A sensor chip reads a motor shaft's angle from a small magnet on the shaft's tail. This part carries the magnet and also clamps the rear bearing's inner ring. Heights run from the bearing's rear face into the shaft.
- Magnet: 6 x 1.5 mm, magnetised across its diameter, on the axis, bonded.
- Chip: face at -5.85; it wants the magnet 2 mm away and its field undisturbed by magnetic metal nearby.
- Bearing ring: 10 mm bore, 13.9 outside.
- Steel shaft: ends at 0.3, with a 7 mm bore 2.5 deep, then an M5 thread to 11.5 below its end.
- Surrounding plate: 19.5 mm opening, through which it is tightened.
- 80 N of thrust, 1,530 rpm.
- Build rate: 1,200 a year.

Steel around the magnet would short its field, so the holder is brass, and C360 turns easily. Hexagon bar of 13 mm gives the spanner flats without milling. It is 15 mm over the corners, which leaves 2.2 mm in the opening for a thin socket.

- The head is 3.85 mm high, which puts the magnet 2 mm from the chip. The pocket is 6.1 mm wide and 1.5 mm deep, so the magnet lies flush.
- A 12.6 mm face bears on the bearing's inner ring only. The shaft ends 0.3 mm short of it, so the clamping force goes into the ring.
- A 6.98 mm pilot centres the magnet; a thread alone would let it sit off the axis.
- Behind the pilot, a 3.8 mm neck gives the thread a run-out. It sees 80 / 11.3 = 7 MPa from the thrust, on top of the preload.
- 6.4 mm of M5 thread follows. It goes in with medium-strength thread lock: if the holder worked loose, the magnet would turn on the shaft and the chip would read a false angle.

The model, in FreeCAD:

```python
"""Magnet holder. The magnet's face lies on z = 0, and the bearing's rear face, the brief's zero, on z = 3.85; z runs into the shaft."""

import math

import FreeCAD as App
import Part
from FreeCAD import Vector

EDGE = 0.3  # chamfer on the pilot's end
LEAD = 0.5  # chamfer on the thread's tip
M5 = (5, 0.8)
SLIP = 0.02
SHORT = 0.3
HOLDER_AF, HOLDER_HEX, HOLDER_H, HOLDER_FACE_D = 13, 3, 3.85, 12.6  # brass magnet holder
HOLDER_PILOT_D = 7
HOLDER_PILOT_L = 2
STUD_NECK_D = 3.8
STUD_NECK_L = 1.6
STUD_L = 10
SENSOR_MAGNET_H = 1.5
SENSOR_POCKET_D = 6.1


def section(*corners):
    """Half section of a round piece, from diameters and heights."""
    points = [Vector(d / 2, 0, z) for d, z in corners]
    return Part.Face(Part.makePolygon(points + points[:1]))


pilot, neck, tip = HOLDER_PILOT_D - SLIP, HOLDER_H + SHORT + HOLDER_PILOT_L, HOLDER_H + SHORT + STUD_L

corner_r = HOLDER_AF / 2 / math.cos(math.pi / 6)
corners = [Vector(corner_r * math.cos(i * math.pi / 3), corner_r * math.sin(i * math.pi / 3), 0) for i in range(6)]
hexagon = Part.Face(Part.makePolygon(corners + corners[:1])).extrude(Vector(0, 0, HOLDER_HEX))

stud = section((0, HOLDER_HEX), (HOLDER_FACE_D, HOLDER_HEX), (HOLDER_FACE_D, HOLDER_H), (pilot, HOLDER_H),
               (pilot, neck - EDGE), (pilot - 2 * EDGE, neck), (STUD_NECK_D, neck),
               (STUD_NECK_D, neck + STUD_NECK_L), (M5[0], neck + STUD_NECK_L),
               (M5[0], tip - LEAD), (M5[0] - 2 * LEAD, tip), (0, tip)).revolve(Vector(0, 0, 0), Vector(0, 0, 1), 360)

holder = hexagon.fuse(stud).removeSplitter()
holder = holder.cut(Part.makeCylinder(SENSOR_POCKET_D / 2, SENSOR_MAGNET_H))

result = holder
Part.show(result)
```
